An energy chain follows a carriage that travels 240 at 60 mm/s. Please design the part that joins the chain's moving end to the carriage and holds the cables that come out of it. 50 a year.

Datum: middle of the carriage's top, y rearward.

- Carriage: 150 wide, 130 long, flat on top, with M4 threads at x 55, y 26 and 51.
- Chain's end link: 24 wide about x 104, underside at z 40.74, with M3 countersunk screws at y 46 and 55. Its joint is at y 61, and behind that the chain bends down.
- Three cables, 4.1 to 4.6 thick, leave the link forward and turn inward. At x 80 they run across, at y -28, -18 and 7, and must be tied there.
- Room: cover wall at x 135, deck at z 61.2.

Chain and cables weigh under 0.5 kg.

The link sits higher than the carriage and beyond its edge, so the bracket is a Z: a foot, a web and a shelf. With so little weight to carry, 1.52 sheet is enough, laser cut and bent twice in 5052-H32.

The web stands at x 72, just inside the carriage's edge at 75. The shelf's top is at z 40.74 and reaches x 117, 1 past the link. It ends at y 59, 2 before the joint, so that the first moving link can swing down past it.

Sheet this thin has no depth for M3 threads, so the shelf has 3.4 holes for screws with nuts below.

The shelf runs on forward as an apron, so cables and chain end move as one and no wire flexes between them. Five slots of 4 x 3 take the cable ties. They lie 5 either side of each cable, and the two front cables share the slot between them. That one sets the width: two common ties, 2.5 wide and 1.1 thick, need 2.2, so a slot of 2 would be 0.2 too narrow. The other four are cut the same.

CAD program (build123d, mm):

```python
"""Chain bracket."""

from math import radians, sin, tan
from build123d import *

UP = (0, 0, 1)
AFT = (0, 1, 0)
RIGHT = (1, 0, 0)
SIDES = (-1, 1)
SHEET = 1.52
BEND_R = 1.6
PLATE_10 = 9.53
PLATE_13 = 12.7
CLEAR = {3: 3.4, 4: 4.5, 5: 5.5}
FOOT_H = 14
BED = FOOT_H + PLATE_13
RAIL_X = 55
RAIL_SEAT = 1
RAIL_Z = BED - RAIL_SEAT
BLOCK_H = 28
CARRIAGE_Z = RAIL_Z + BLOCK_H
CARRIAGE_TOP = CARRIAGE_Z + PLATE_10
CABLE_Y = (451, 461)
CHAIN_X = 104
CHAIN_W = 24
CHAIN_LINK = 20
CHAIN_SWING = 30
CHAIN_R = CHAIN_LINK / 2 / sin(radians(CHAIN_SWING / 2))
CHAIN_MOVING = 540
CHAIN_SHELF = BED + 2 * CHAIN_R
CHAIN_SCREW_Y = (-15, -6)  # from each end link's joint
CHAIN_BRACKET_FROM, CHAIN_BRACKET_IN, CHAIN_BRACKET_WEB = 495, 48, 72
CHAIN_BRACKET_SCREWS = [(RAIL_X, 505), (RAIL_X, 530)]
APRON_FROM, APRON_TIE_X, APRON_TIE_Y, TIE_SLOT, TIE_SLOT_PITCH = 440, 80, (*CABLE_Y, 486), (4, 3), 10  # the slot between the front cables takes two ties
HANGING = (Align.CENTER, Align.CENTER, Align.MAX)


def at(x=0, y=0, z=0, way=UP, turn=0):
    """A place whose z axis points along way, turned about that axis."""
    x_dir = RIGHT if not way[0] else AFT if not way[1] else UP
    return Location(Plane((x, y, z), x_dir, way)) * Rot(0, 0, turn)


def drilled(d, depth, mouths, out=UP, point=False):
    """Holes from mouths on a face that looks along out; point: they end in the drill's cone."""
    with Locations(*[at(*m, out) for m in mouths]):
        Cylinder(d / 2, depth, align=HANGING, mode=Mode.SUBTRACT)
        if point:
            with Locations((0, 0, -depth)):
                Cone(0, d / 2, d / 2 / tan(radians(59)), align=HANGING, mode=Mode.SUBTRACT)


def outline(corners, plane=Plane.XY):
    """A sketch through corners (u, v) or (u, v, radius)."""
    points = [c[:2] for c in corners]
    if sum(a[0] * b[1] - a[1] * b[0] for a, b in zip(points, points[1:] + points[:1])) < 0:
        points.reverse()
    with BuildSketch() as sketch:
        Polygon(*points, align=None)
        for u, v, radius in (c for c in corners if len(c) > 2):
            fillet(sketch.vertices().sort_by_distance((u, v, 0))[0], radius)
    return plane * sketch.sketch


def folded(line, plane, radius=BEND_R, thickness=SHEET):
    """The section of a bent sheet; line runs along one face, and the metal lies to its left."""
    points = [Vector(*p) for p in line]
    ways = [(b - a).normalized() for a, b in zip(points, points[1:])]
    near, far = [], []
    for p, a, b in zip(points, ways[:1] + ways, ways + ways[-1:]):
        q = p + Vector(-a.Y - b.Y, a.X + b.X) * (thickness / (1 + a.dot(b)))
        turn = a.cross(b).Z
        radii = [(), ()] if abs(turn) < 1e-6 else [(radius + thickness,), (radius,)][:: 1 if turn > 0 else -1]
        near.append((p.X, p.Y, *radii[0]))
        far.append((q.X, q.Y, *radii[1]))
    return outline(near + far[::-1], plane)


# Origin: on the carriage's top, in its middle plane, at the foot's front edge, 16 behind the brief's datum. The chain's cables are tied to its apron
shelf, inner, outer, front = CHAIN_SHELF - CARRIAGE_TOP, CHAIN_BRACKET_WEB + 3, CHAIN_X + CHAIN_W / 2 + 1, APRON_FROM - CHAIN_BRACKET_FROM
with BuildPart() as bracket:
    line = [(CHAIN_BRACKET_IN, 0), (CHAIN_BRACKET_WEB, 0), (CHAIN_BRACKET_WEB, shelf - SHEET), (outer, shelf - SHEET)]
    extrude(folded(line, Plane.XZ), CHAIN_MOVING - CHAIN_BRACKET_FROM - 2, AFT)
    with BuildSketch(Plane.XY.offset(shelf)):
        add(outline([(inner, 0), (inner, front, 3), (inner + 20, front, 3), (outer, front / 2, 10), (outer, 0)]))
        with Locations(*{(APRON_TIE_X, y + s * TIE_SLOT_PITCH / 2 - CHAIN_BRACKET_FROM) for y in APRON_TIE_Y for s in SIDES}):
            SlotOverall(*TIE_SLOT, mode=Mode.SUBTRACT)
    extrude(amount=-SHEET)
    drilled(CLEAR[4], SHEET, [(x, y - CHAIN_BRACKET_FROM, SHEET) for x, y in CHAIN_BRACKET_SCREWS])
    drilled(CLEAR[3], SHEET, [(CHAIN_X, CHAIN_MOVING + y - CHAIN_BRACKET_FROM, shelf) for y in CHAIN_SCREW_Y])

result = bracket.part
```
